- One wheel design serves the first two reductions of a micro servo, so 600,000 are needed a year.
- Driven by, in one place, a 7-tooth pinion: shift +0.55, tip 2.92 mm, axes 5.865 apart.
- In the other, by an 8-tooth pinion: shift +0.5, tip 3.22, axes 6.0 apart, reduction 4:1. Both have module 0.3 and a 20 degree pressure angle.
- It carries its own bronze pinion, whose 2.53 mm toothed spigot enters from above and must turn with it.
- Round room 10.25 across. The next wheel's underside lies 0.85 above this one's.
- Worst torque 20 mN m, at stall. The moulded centres normally vary by up to 0.05 mm.

The 4:1 stage fixes 32 teeth, and the 6.0 mm centres then ask for a shift of -0.5 against the pinion's +0.5. The same wheel suits the 7-tooth pinion at 5.865. The negative shift also helps the fit: unshifted teeth would reach 10.2 mm and leave 0.025 a side in the room. Mine reach 9.94, slightly long, to stay in mesh when the centres are wide. The teeth are thinned by 0.045 so that they do not bind when the centres are close.

At 0.6 thick it leaves 0.25 to the next wheel. The worst tooth sees 4 N at its tip, or 4 x 0.6 / (0.6 x 0.42² / 6), about 140 MPa, which brass bears.

The blank is turned and reamed to 2.5, then hobbed. The spigot's 0.03 of interference drives it, and a 0.1 countersink on the upper face guides the spigot in.

The part in CadQuery (millimetres):

```python
"""Thin wheel."""

import math
import cadquery as cq

MODULE = 0.3
PRESSURE_ANGLE = 20
ROOT_R = 0.1
FAST_BACKLASH = 0.045  # the two fast stages, whose play hardly reaches the horn, have room for the moulded centres
WHEEL = (32, -0.5, 9.94, FAST_BACKLASH)
THIN_T = 0.6
WHEEL_BORE = 2.5
BREAK = 0.1


def polar(radius, angle):
    return radius * math.cos(angle), radius * math.sin(angle)


def gear_body(gear, thickness):
    """Involute teeth, the first on +x."""
    teeth, shift, tip_d, backlash = gear
    alpha = math.radians(PRESSURE_ANGLE)
    base, root, tip = MODULE * teeth / 2 * math.cos(alpha), MODULE * (teeth / 2 - 1.25 + shift), tip_d / 2

    def half_angle(radius):
        roll = math.acos(min(base / radius, 1))
        at_pitch = (math.pi / 2 + 2 * shift * math.tan(alpha) - backlash / MODULE) / teeth
        return at_pitch + math.tan(alpha) - alpha - math.tan(roll) + roll

    start = max(base, root)
    radii = [start + (tip - start) * k / 4 for k in range(5)]
    left = [polar(r, half_angle(r)) for r in radii]
    right = [polar(r, -half_angle(r)) for r in radii]
    tooth = (
        cq.Workplane("XY")
        .moveTo(*right[0])
        .spline(right[1:], includeCurrent=True)
        .threePointArc((tip, 0), left[-1])
        .spline(left[-2::-1], includeCurrent=True)
        .lineTo(*polar(root - MODULE, half_angle(start)))
        .lineTo(*polar(root - MODULE, -half_angle(start)))
        .close()
        .extrude(thickness)
        .val()
    )
    all_teeth = cq.Workplane("XY").polarArray(0, 0, 360, teeth).eachpoint(lambda loc: tooth.moved(loc))
    return (
        cq.Workplane("XY")
        .circle(root)
        .extrude(thickness)
        .union(all_teeth)
        .edges("|Z")
        .filter(lambda e: abs(math.hypot(e.Center().x, e.Center().y) - root) < 1e-4)
        .fillet(ROOT_R)
    )


gear = WHEEL
thickness = THIN_T

result = (
    gear_body(gear, thickness)
    .copyWorkplane(cq.Workplane("XY", origin=(0, 0, thickness)))
    .pushPoints([(0, 0)])
    .cskHole(WHEEL_BORE, WHEEL_BORE + 2 * BREAK, 90)
)
```
